- 3,000 a year, one for each transport pod. Fixed inside the door, it presses 13 glass panels back against their stops.
- Datum: centre of the door's outer face; x across, y up, z inward.
- Panels: 300 x 300 x 1 mm, 225 g, mid-planes at y -122 to 118, every 20. Front edges at z 16.5 with the door shut; they may hang 1 mm low. Touch only the outer 10 mm.
- Load: braking at 0.5 g throws each panel forward with 1.1 N. Under purge the door's middle bows outward by an estimated 1.8 mm.
- Door: recess 108 x 264 mm, floor at z 5. A central rib at z 13 is the seat. Clip pairs at y -112, -12 and 108 stand 16.1 mm apart, their barbs 1.5 above the seat. A 3.85 mm peg stands at y -12.
- Cross ribs leave at least 7.4 mm above and 10.4 below each mid-plane.
- Must drain charge; washed, dried at 70 °C; replaceable.

Each panel needs more than 1.1 N even where the door bows away by 1.8 mm, so the springs must be soft and bent far.

- Each panel gets a pair of leaves, 8 x 1.5 mm, that touch it 48 mm to each side. Shutting the door bends them 4.5 mm. At an estimated 0.64 N/mm a pair, that gives 2.9 N.
- With the door bowed, 2.9 - 1.8 x 0.64 = 1.7 N remains. Leaves twice as stiff, bent half as far, would keep only 0.6 N.
- Stress at a leaf's root is 1.45 x 40 x 6 / (8 x 1.5²) = 19 MPa. PEEK ESD holds that for long without going slack, drains charge and resists rubbing glass.
- Each leaf ends in a notch with a 2 mm floor. Its 45 degree flanks guide the panel's edge in; the lower one runs 5 mm out and lifts an edge that hangs low.
- A 16 mm spine joins all the leaves and snaps between the clips. A hole on the peg sets its height.

All 26 leaves come from one injection mould, gated at the spine's back, away from the panels.

The part in build123d (millimetres):

```python
"""Retainer."""

from functools import cache
from math import radians, tan
from build123d import *

DRAFT = 1.2
SIDES = (1, -1)
DATUM_Z = -1  # height of the pod's datum plane; SLOT_Z and DOOR_Z are heights in the pod too
PANEL, PANEL_T, SLOTS, PITCH, FIRST_SLOT = 300, 1, 13, 20, DATUM_Z + 44
SLOT_Z = [FIRST_SLOT + k * PITCH for k in range(SLOTS)]
SET_BACK = 0.5
STOP_X = PANEL / 2 + SET_BACK
FACE_X = -166
DOOR_Z = DATUM_Z + 166.5
SKIN = 2.5
ROOM_D = 12
INNER_D = ROOM_D + SKIN
SPINE_W, SPINE_D, LEAF_T, LEAF_W, LEAF_AT, PRELOAD = 16, 13, 1.5, 8, 48, 4.5
SCOOP = 5  # the notches' lower lips lift a thin panel that sags so far
CLIPS = [SLOT_Z[k] + 10.5 - DOOR_Z for k in (0, 5, 11)]
PANEL_D = STOP_X - PANEL - FACE_X


def drafted(sketch, plane, depth, angle=DRAFT, mode=Mode.ADD):
    """Raises a sketch from the plane, narrowing by the draft."""
    prisms = [Solid.extrude(face, (0, 0, depth)) for face in sketch.faces()]
    add([plane * prism.draft(prism.faces().sort_by(Axis.Z)[1:-1], Plane.XY, angle) for prism in prisms], mode=mode)


def block(plane, width, height, depth, radius=0, angle=DRAFT, at=((0, 0),), mode=Mode.ADD):
    """Drafted rectangular pads, ribs or pockets."""
    with BuildSketch() as base:
        with Locations(*at):
            RectangleRounded(width, height, radius) if radius else Rectangle(width, height)
    drafted(base.sketch, plane, depth, angle, mode)


def peg(plane, radius, depth, at=((0, 0),), mode=Mode.ADD, angle=DRAFT):
    """Drafted round bosses or holes."""
    add([plane * Pos(*place) * Solid.make_cone(radius, radius - depth * tan(radians(angle)), depth) for place in at], mode=mode)


def above(z):
    return Plane.XY.offset(z)


def below(z):
    """Looks down, so that y runs the other way."""
    return Plane((0, 0, z), x_dir=(1, 0, 0), z_dir=(0, 0, -1))


def outline(points, radius=0):
    """A closed outline, with its corners rounded if a radius is given."""
    with BuildSketch() as shape:
        with BuildLine():
            FilletPolyline(*points, radius=radius, close=True) if radius else Polyline(*points, close=True)
        make_face()
    return shape.sketch


@cache
def make_retainer():
    """A spine with a pair of leaves at each slot; a notch in each leaf takes the panel's edge. The leaves are drawn unbent"""
    levels = [z + PANEL_T / 2 - DOOR_Z for z in SLOT_Z]
    root = PANEL_D + PRELOAD
    with BuildPart() as notch:
        block(above(SPINE_D), 2.4, LEAF_W + SCOOP / 2, root + SCOOP - SPINE_D, at=[(0, -1.5)])
        with BuildSketch(Plane.YZ):
            add(outline([(-1, root), (1, root), (3, root + 2), (LEAF_W, root + 2), (LEAF_W, root + SCOOP), (-1 - SCOOP, root + SCOOP)]))
        extrude(amount=2, both=True, mode=Mode.SUBTRACT)
    with BuildPart() as retainer:
        with BuildSketch(above(SPINE_D)):
            with Locations((0, levels[SLOTS // 2])):
                RectangleRounded(SPINE_W, SLOTS * PITCH - 6, 2)
                with GridLocations(0, PITCH, 1, SLOTS):
                    RectangleRounded(2 * LEAF_AT + 6, LEAF_W, 1)
        extrude(amount=LEAF_T)
        with Locations(*[(s * LEAF_AT, y) for y in levels for s in SIDES]):
            add(notch.part)
        peg(below(INNER_D), 2.03, LEAF_T, [(0, -CLIPS[1])], Mode.SUBTRACT)
    return retainer.part


result = make_retainer()
```
